Each drive wheel of a robot vacuum cleaner needs an axle that carries the wheel on one side of a gear case and is driven from the other. That makes 120,000 a year.

Measure z along the axis from the case's face, positive into the case. The plastic wheel hub lies from z −17 to 0, and the middle of the tyre is at z −9. The hub will be moulded to suit your way of driving it. Two ball bearings, 6 mm bore, sit at z 0 to 5 and 7 to 12. An acetal gear with a 4.95 mm bore sits at z 12 to 18, and a cover follows at z 18.4.

The axle goes in from the wheel's side, through the first bearing; the second is then pressed on over its end. The tyre carries up to 40 N when someone leans on the robot, and a stall gives 0.6 N m. The wheel must not come off or slip. Floors may be damp.

A head on one end and a step on the other are what cold heading makes quickly from wire, without chips. Low-carbon steel is strong enough: 40 N acts 11.5 mm from the middle of the first bearing, which gives 22 MPa in a 6 mm shank. The stall gives 24 MPa of shear in the 5 mm end.

The head is a hexagon 9 mm across flats and 3.5 high, sunk in the far end of the hub. It drives the plastic on flats and keeps the wheel from coming off.

The shank is ground to measure 6.006 mm after plating, for a light press in the bearings. Past z 11.1 it tapers to 5 mm, so the end passes both bearings freely. That end is knurled to grip the gear's bore and stops at z 18, 0.4 mm short of the cover. Zinc plating protects it from damp.

CAD program (build123d, mm):

```python
"""Axle. The reduced end is knurled for the output gear; the knurl's ridges are left out."""

import math
from build123d import *

def polar(r, angle, about=(0, 0)):
    return about[0] + r * math.cos(math.radians(angle)), about[1] + r * math.sin(math.radians(angle))


DRAFT = 0.6
WHEEL_WIDE = 16
OUTPUT_Z = 13
OUTPUT_WIDE = 5
AXLE_D, AXLE_END_D, AXLE_HEX, AXLE_HEAD, AXLE_SHOULDER = 6.006, 5, 9, 3.5, 12
HUB_Z = -1 - WHEEL_WIDE


def drafted(sketch, z0, z1, angle=DRAFT):
    solid = Solid.extrude(Pos(0, 0, z0) * sketch.faces()[0], (0, 0, z1 - z0))
    if not angle:
        return solid
    return solid.draft([f for f in solid.faces() if abs(f.normal_at().Z) < 0.5], Plane((0, 0, z0), z_dir=(0, 0, z1 - z0)), angle)


def plan(points, grow=0):
    """A sketch through points (x, y) or (x, y, corner radius), offset outward by grow."""
    with BuildSketch() as sketch:
        Polygon(*[p[:2] for p in points], align=None)
        for x, y, radius in (p for p in points if len(p) == 3 and p[2]):
            fillet(sketch.vertices().sort_by_distance((x, y, 0))[0], radius)
        if grow:
            offset(amount=grow, kind=Kind.INTERSECTION)
    return sketch.sketch


def prism(points, z0, z1, angle=DRAFT, grow=0):
    return drafted(plan(points, grow), z0, z1, angle)


def turned(profile, at=(0, 0), sweep=360):
    """A profile (r, z) revolved about an upright axis, evenly to both sides of +x."""
    solid = Solid.revolve(Plane.XZ * plan(profile).faces()[0], sweep, Axis.Z)
    return Location((*at, 0), (0, 0, -sweep / 2)) * solid


def hexagon(across):
    return [polar(across / math.sqrt(3), a) for a in range(30, 390, 60)]


end = OUTPUT_Z + OUTPUT_WIDE
with BuildPart() as axle:
    add(turned([(0, HUB_Z + AXLE_HEAD), (AXLE_D / 2, HUB_Z + AXLE_HEAD), (AXLE_D / 2, AXLE_SHOULDER - 0.9), (AXLE_END_D / 2, AXLE_SHOULDER), (AXLE_END_D / 2, end - 0.4), (AXLE_END_D / 2 - 0.4, end), (0, end)]))
    add(prism(hexagon(AXLE_HEX), HUB_Z, HUB_Z + AXLE_HEAD, 0))

result = axle.part
```
